In a motor drive, a choke sits behind the power board. This part joins each of the choke's two wire ends to the board. Datum: the screw's axis, on the board's back face.

- Board: an M5 screw comes through it from the front. Nobody can reach behind to hold a nut.
- Wire end: bare copper strip, 5 x 2 mm, that crosses the part flat. Its middle lies 9.5 mm above the axis, and it can be bent to rest on the part.
- Insulating walls: 14.6 mm apart, from 7.3 below the axis to 16.3 above. The part must not turn between them as the screw is tightened.
- The second lead stands 20 mm beside it; keep 5.5 mm of air between them.
- Current 47 A, and a wire that may reach 130 °C.
- 40,000 a year.

The joint has to carry 47 A on hot copper, where soft solder would creep, so the wire is welded. I stamp the lead from 1 mm copper.

The lug is 14 mm wide. That gives 47 / 14 = 3.4 A/mm² between wire and screw, and leaves 6 mm to the next lead. With 0.3 mm on each side, the walls stop it from turning. Its 6.4 mm hole takes an M5 clinch nut, so the screw needs no second tool.

A 6.5 mm wide tang runs on from the lug's end and folds round the strip: past one edge, under it, and 75° up at the other. The fold leaves exactly the strip's 2 mm under the lug. It holds the wire in place while wire, tang and lug are welded together. The inner bends of 0.85 mm follow the strip's rounded edges.

CAD program (CadQuery, mm):

```python
"""Choke lead. A lug on the back of the power board, which lies on z = 0. Y points up and Z to the front; LEAD_Z and COIL_TAIL_Z are heights in the drive. Its tang is folded round the winding's stripped tail, and holds it while tail, tang and lug are welded together."""

import math
import cadquery as cq

PUNCH_R = 1
CLINCH_HOLE = 6.4
COIL_STRIP = (5, 2)
LEAD_Z = 292
LEAD_WIDE = 14
LEAD_THICK = 1
LEAD_REACH = (-7, 10.5)
LEAD_TANG, LEAD_BEND, LEAD_TIP, LEAD_TIP_ANGLE = 6.5, 0.85, 2.1, 75
COIL_TAIL_Z = 301.5


def spread(place, pins):
    """Turns points (u, v) by the place's angle in degrees, if it has one, and moves them to the place."""
    x, z, turn = (*place, 0)[:3]
    c, s = math.cos(math.radians(turn)), math.sin(math.radians(turn))
    return [(x + c * u - s * v, z + s * u + c * v) for u, v, *_ in pins]


def about(middle, size):
    return middle - size / 2, middle + size / 2


def lean(depth, angle):
    return abs(depth) * math.tan(math.radians(angle))


def tang_section():
    """The section (y, z) of the tang, from the hole round the winding's tail, with sharp bends."""
    t = LEAD_THICK
    (near, far), under = about(COIL_TAIL_Z - LEAD_Z, COIL_STRIP[0] + t), -COIL_STRIP[1] - 1.5 * t
    knee = (near + LEAD_BEND + t / 2 - lean(LEAD_BEND + t / 2, LEAD_TIP_ANGLE / 2), under)
    mitre = lean(t / 2, LEAD_TIP_ANGLE / 2)
    return [
        (0, 0),
        (far + t / 2, 0),
        (far + t / 2, under - t / 2),
        (knee[0] - mitre, under - t / 2),
        *spread((*knee, -LEAD_TIP_ANGLE), [(-LEAD_TIP, -t / 2), (-LEAD_TIP, t / 2)]),
        (knee[0] + mitre, under + t / 2),
        (far - t / 2, under + t / 2),
        (far - t / 2, -t),
        (0, -t),
    ]


plate = (
    cq.Workplane("XY")
    .center(0, sum(LEAD_REACH) / 2)
    .rect(LEAD_WIDE, LEAD_REACH[1] - LEAD_REACH[0])
    .extrude(-LEAD_THICK)
    .edges("|Z")
    .fillet(PUNCH_R)
)

# Inner bends first, then the outer ones
tang = (
    cq.Workplane("YZ")
    .polyline(tang_section())
    .close()
    .extrude(LEAD_TANG / 2, both=True)
    .edges("|X")
    .edges(cq.selectors.BoxSelector((-1, 7, -3.5), (1, 12.5, -0.5)))
    .fillet(LEAD_BEND)
    .edges("|X and (>Y or <Z)")
    .fillet(LEAD_BEND + LEAD_THICK)
)

result = (
    plate.union(tang)
    .faces(">Z")
    .workplane(origin=(0, 0, 0))
    .hole(CLINCH_HOLE)
)
```
